Here is what the shaft of our 750 W servo motor has to carry, in mm behind the mounting face (minus is in front):
- -35 to -4.5: customer's hub on 19 h6, with a 6 mm key 25 long from the tip and an M5 thread in the end
- -2.5 to 2.5: lip seal for a 20 mm shaft
- 4 to 16: bearing, 20 mm bore, fitted from the front and held both ways; a 1.2 mm circlip is available
- 26 to 73: rotor cores and end plates, bored 22 H6, shrunk on from the rear and carrying all the torque
- 80 to 91: bearing, 15 mm bore, fitted from the rear
- 92 to 99: encoder hub, 8 mm bore, with an M3 set screw at 97

Loads are 390 N radially at -17.5, 150 N axially either way and 7.17 N m peak, at 3000 rpm. 20,000 a year.

The diameters fall from a 25 mm collar toward both ends, so every piece slides on from its own side. The collar, from 16 to 26 mm, stops the front bearing on one face and the rotor on the other.

Bending is greatest at the front bearing: 390 N × 27.5 mm = 10.7 N m, or 14 MPa at 20 mm. Strength is ample. I turn the shaft from 42CrMo4 bar that is already heat-treated. At some 32 HRC it is still too soft for the seal's track, where the lip rubs at 3.1 m/s and wants at least 45 HRC. So I induction-harden the track under the seal, then grind it and the seats.

The core seat is 22.035 h6, which leaves 0.009 to 0.035 mm of grip in an H6 bore. The seal's track is 19.9 mm, so the 20 mm bearing passes over it without scratching it. A short ramp joins it to the 19 mm end at -4.5.

Undercuts 0.25 mm deep let the wheel run out at both bearing shoulders and where the core seat meets the collar. Without the third, the wheel would leave a radius at the collar that keeps the square-edged first end plate off it. It runs from 26 to 27.3 mm, under the 2 mm end plate, so the plate still grips on 0.7 mm and the cores keep their full grip. The tail has a 0.5 mm flat for the set screw, so a burr cannot jam the hub.

The model, in CadQuery:

```python
"""Shaft."""

from math import radians, tan
import cadquery as cq

SHAFT_D, SHAFT_L = 19, 35
KEY_W, KEY_L, KEYWAY_DEPTH, KEYWAY_W = 6, 25, 3.5, 5.97  # keyway P9
END_THREAD, END_THREAD_L, END_DRILL_L = 5, 15, 18
PITCH = {3: 0.5, 4: 0.7, 5: 0.8}
LEAD_IN = 0.5
BEARING_GRIP = 0.01
FRONT_BORE = 20
FRONT_W = 12
FRONT_Z = 4
REAR_BORE = 15
REAR_Z = 80
SHAFT_GROOVE_D = 19
FLOAT_PLAY = 0.02
TRACK_D, HUB_STOP_Z, TRACK_RAMP = 19.9, -4.5, 0.7
STACK_L = 43
STACK_Z = 28
STACK_END = STACK_Z + STACK_L
CORE_BORE = 22
PLATE_T = 2
CORE_GRIP = 0.035
COLLAR_D, SHOULDER_D, TAIL_D, TAIL_Z, TAIL_END = 25, 19, 8, 92, 99
FLAT_DEPTH, FLAT_L, UNDERCUT_W, UNDERCUT_DEPTH, CENTRE_R, DRILL_POINT = 0.5, 4.5, 1.3, 0.25, 1.5, 31


def lean(height, draft):
    return height * tan(radians(draft))


def annulus(outside, inside, z=0):
    return cq.Workplane("XY", origin=(0, 0, z)).circle(outside / 2).circle(inside / 2)


FRONT_JOURNAL, REAR_JOURNAL, CORE_SEAT = FRONT_BORE + BEARING_GRIP, REAR_BORE + BEARING_GRIP, CORE_BORE + CORE_GRIP
COLLAR_Z, CORE_SEAT_Z, CORE_SEAT_END = FRONT_Z + FRONT_W, STACK_Z - PLATE_T, STACK_END + PLATE_T
TRACK_END = FRONT_Z - UNDERCUT_W
SHAFT_FRONT = [(SHAFT_D / 2 - 1, -SHAFT_L), (SHAFT_D / 2, 1 - SHAFT_L), (SHAFT_D / 2, HUB_STOP_Z), (TRACK_D / 2, HUB_STOP_Z + TRACK_RAMP),
               (TRACK_D / 2, TRACK_END), (FRONT_JOURNAL / 2, FRONT_Z), (FRONT_JOURNAL / 2, COLLAR_Z), (COLLAR_D / 2, COLLAR_Z),
               (COLLAR_D / 2, CORE_SEAT_Z)]
SHAFT_REAR = [(TAIL_D / 2 - LEAD_IN, TAIL_END), ((TAIL_D - FLOAT_PLAY) / 2, TAIL_END - LEAD_IN), ((TAIL_D - FLOAT_PLAY) / 2, TAIL_Z),
              (REAR_BORE / 2 - LEAD_IN, TAIL_Z), (REAR_JOURNAL / 2, TAIL_Z - 1), (REAR_JOURNAL / 2, REAR_Z), (SHOULDER_D / 2, REAR_Z),
              (SHOULDER_D / 2, CORE_SEAT_END + 1), (CORE_BORE / 2 - LEAD_IN, CORE_SEAT_END + 1), (CORE_SEAT / 2, CORE_SEAT_END),
              (CORE_SEAT / 2, CORE_SEAT_Z)]
# Root diameter and start of the circlip groove and the three grinding undercuts
SHAFT_GROOVES = [(SHAFT_GROOVE_D, TRACK_END), (FRONT_BORE - 2 * UNDERCUT_DEPTH, COLLAR_Z - UNDERCUT_W),
                 (CORE_SEAT - 2 * UNDERCUT_DEPTH, CORE_SEAT_Z), (REAR_BORE - 2 * UNDERCUT_DEPTH, REAR_Z)]
KEYWAY_FLOOR = SHAFT_D / 2 - KEYWAY_DEPTH

drill_r, thread_end, drill_end = (END_THREAD - PITCH[END_THREAD]) / 2, END_THREAD_L - SHAFT_L, END_DRILL_L - SHAFT_L
shaft = (
    cq.Workplane("XZ")
    .polyline([*SHAFT_FRONT, *SHAFT_REAR[::-1], (CENTRE_R, TAIL_END), (0, TAIL_END - CENTRE_R),
               (0, drill_end + lean(drill_r, DRILL_POINT)), (drill_r, drill_end), (drill_r, thread_end),
               (END_THREAD / 2, thread_end), (END_THREAD / 2, LEAD_IN - SHAFT_L),
               (END_THREAD / 2 + LEAD_IN, -SHAFT_L)])
    .close()
    .revolve(360, (0, 0), (0, 1))
)
for root, z in SHAFT_GROOVES:
    shaft = shaft.cut(annulus(COLLAR_D, root, z).extrude(UNDERCUT_W))

# Square at the shaft's tip and round at the other end.
keyway = (
    cq.Workplane("YZ", origin=(KEYWAY_FLOOR, 0, -SHAFT_L))
    .slot2D(2 * KEY_L, KEYWAY_W, 90)
    .extrude(KEY_W)
)
flat = (
    cq.Workplane("XY")
    .box(TAIL_D, TAIL_D, FLAT_L, centered=(True, True, False))
    .translate((TAIL_D - FLAT_DEPTH, 0, TAIL_END - FLAT_L))
)

result = shaft.cut(keyway).cut(flat)
```
